- Hand knob that clamps the sliding arm of a laboratory stand. Datum: the arm's flat side, with distances outward from it.
- It sits for good on a steel stud, 8 mm across and knurled from 5 to 28 mm out. The stud's end must be covered.
- Nothing may touch the arm when clamped, and fingers need room behind the grip.
- Tightened by bare or gloved fingers with 1 N m, at most 2 N m; half a turn loosens it.
- Wiped with 70% ethanol.
- The mould may have one slide at most. 1,500 a year.

Fingers must give 1 N m. Across a 31 mm knob that takes 1 / 0.031 = 32 N on each side, and six shallow lobes keep gloved fingers from slipping.

The knob is moulded straight over the knurled stud, so no separate joint has to carry the torque. At 2 N m the plastic round the stud sees 2,000 / 4 = 500 N over π x 8 x 23 = 578 mm², or 0.9 MPa. Glass-filled nylon bears that easily.

A hub, 15.2 to 16 mm across, holds the stud over 23 mm. It stands 11 mm out of the grip, towards the arm. With the 5 mm gap at the hub's foot, the fingers have 16 mm behind the grip. The domed top leaves 4 mm of plastic over the stud's end.

The grip is hollowed from the arm's side to a 2.5 mm outer wall, since a solid one would sink. Draft runs both ways from the grip's rim, so the mould opens along the stud without a slide.

CAD program (build123d, mm):

```python
"""Knob. z = 0 is the hub's foot, 5 mm out from the arm's flat side; z points outward."""

from build123d import *

UP = (Align.CENTER, Align.CENTER, Align.MIN)
CUT = Mode.SUBTRACT
KNOB_D = 31
KNOB_LOBES = 6
KNOB_H = 12
KNOB_DOME = 4
KNOB_HUB_D = 16
KNOB_HUB_L = 11
KNOB_WALL, STUD_D, STUD_GRIP = 2.5, 8, 23


def knob_star(z, inset):
    with BuildSketch(Plane.XY.offset(z)) as star:
        Circle(KNOB_D / 2 - inset)
        with PolarLocations(KNOB_D / 2 + 7.2, KNOB_LOBES):
            Circle(9 + inset, mode=CUT)
        fillet(star.vertices(), 4 - inset)
    return star.sketch


rim, top = KNOB_HUB_L + KNOB_H, KNOB_HUB_L + KNOB_H + KNOB_DOME
dome = ((KNOB_D / 2) ** 2 + KNOB_DOME**2) / (2 * KNOB_DOME)
with BuildPart() as knob:
    loft([knob_star(KNOB_HUB_L, 0), knob_star(top, 0.3)])
    with Locations((0, 0, top - dome)):
        Sphere(dome, mode=Mode.INTERSECT)
    loft([knob_star(KNOB_HUB_L, KNOB_WALL), knob_star(rim - 1, KNOB_WALL + 0.2)], mode=CUT)
    Cone(KNOB_HUB_D / 2 - 0.4, KNOB_HUB_D / 2, rim, align=UP)
    Cylinder(STUD_D / 2, STUD_GRIP, align=UP, mode=CUT)

result = knob.part
```
